In our double-seat valves, a shaft carries the upper disc while an 18 mm rod slides through it. One shaft serves both valve sizes, 800 a year.

Heights are from the actuator's underside. The disc's top is at -56 and has an M26 x 1.5 socket, 19 mm deep. Air seals for a 30 mm shaft sit at 8 and 24.5. A ring piston with a 40 mm hub, its top at 60, lifts the shaft 3 mm after 1 mm of free travel. A spring, 56 mm outside and 44 inside, presses down at 66 with 1 kN.

Air at up to 8 bar stands above and must not follow the rod to the product seal; any leak must escape into the open lantern below the actuator. The shaft rises up to 34 mm in service. To unscrew the disc, a pin through the lantern's 8 mm holes, at -39.5 or -37.5 by size, must hold the shaft. The piston can push with 4.5 kN if a disc sticks.

Air, not product, surrounds this shaft, so 304 is enough. It is turned from bar, drilled from both ends and polished where the seals run.

The 30 mm outside suits the seals, and the 18.5 mm bore clears the rod by 0.25 mm all round. A 56 mm collar from 61 to 66 takes the piston below and the spring above, and a 43 mm pilot centres the spring. Outside the pilot, the 5 mm collar sees about 6 MPa: 1000 N x 3.5 mm / 135 mm = 26 N mm per mm, times 6 / 5².

A groove 6 mm below the top holds the rod's O-ring, within reach for fitting. Air that passes it leaves by an 8 mm cross hole at -38.5. Once the disc is out of the valve's body, the spring sets the shaft 1 mm lower, on the piston's hub, and the hole stands at -39.5: level with one lantern's holes and 2 mm below the other's. That leaves 8 - 2 = 6 mm open, so one 5 mm pin, pushed in as far as the rod, fits both. Raised 34 mm, the hole still ends below the actuator's seal.

The thread's relief is the weakest section, 180 mm²; a stuck disc would load it to 4500 / 180 = 25 MPa. A taper above the thread leads the shaft into its seals. The cross hole passes both seals on the way in, and sharp edges could cut them: its outer edges are rounded by 1 mm and polished.

The part in CadQuery (millimetres):

```python
"""Hollow shaft. Carries the upper disc. Its cross hole opens the room between the air seal and the wetted one to the lantern,
and takes the pin that holds it while the disc is turned."""

import cadquery as cq
import math

FINE_GROOVE_W = 2.65
FINE_GROOVE_DEPTH = 1.6
FINE = 1.5
RELIEF = 2
THREAD_DEPTH = 0.7
LEAD_IN_L = 2.5
LANTERN_HOLE = 8
HOLE_ROUND = 1
STEM_R = 15
STEM_BORE = 9.25
STEM_FOOT = -56
STEM_THREAD_R = 13
STEM_THREAD_L = 16
STEM_VENT_Z = -38.5
STEM_COLLAR, STEM_COLLAR_R, STEM_COLLAR_T, STEM_PILOT, STEM_TOP = 61, 28, 5, 21.5, 72
SECOND_SEAT = STEM_COLLAR + STEM_COLLAR_T
ROD_R = 9


def groove(r, floor, z, width):
    """The corners of a groove centred on z; a negative width where the outline runs downward."""
    return (r, z - width / 2), (floor, z - width / 2), (floor, z + width / 2), (r, z + width / 2)


def stud(r, root, tip, pitch=FINE):
    """The corners of an outside thread, from the relief at its shoulder to its chamfered tip."""
    way, depth = math.copysign(1, tip - root), THREAD_DEPTH * pitch
    start = root + way * RELIEF * pitch
    return (r - depth, root), (r - depth, start), (r, start), (r, tip - way * depth), (r - depth, tip)


foot = STEM_FOOT - STEM_THREAD_L
shaft = (
    cq.Workplane("XZ")
    .polyline([
        (STEM_BORE, foot),
        *stud(STEM_THREAD_R, STEM_FOOT, foot)[::-1],
        (STEM_R - 0.7, STEM_FOOT),
        (STEM_R, STEM_FOOT + LEAD_IN_L),
        (STEM_R, STEM_COLLAR),
        (STEM_COLLAR_R, STEM_COLLAR),
        (STEM_COLLAR_R, SECOND_SEAT),
        (STEM_PILOT, SECOND_SEAT),
        (STEM_PILOT, STEM_TOP - 1),
        (STEM_PILOT - 1, STEM_TOP),
        (STEM_BORE, STEM_TOP),
        *groove(STEM_BORE, ROD_R + FINE_GROOVE_DEPTH, SECOND_SEAT, -FINE_GROOVE_W),
    ])
    .close()
    .revolve(360, (0, 0, 0), (0, 1, 0))
)
cross_hole = (
    cq.Workplane("XZ", origin=(0, 0, STEM_VENT_Z))
    .circle(LANTERN_HOLE / 2)
    .extrude(2 * STEM_R, both=True)
)

# the hole's outer edges pass both air seals on the way in: round and polished
result = shaft.cut(cross_hole).edges("<Y or >Y").fillet(HOLE_ROUND)
```
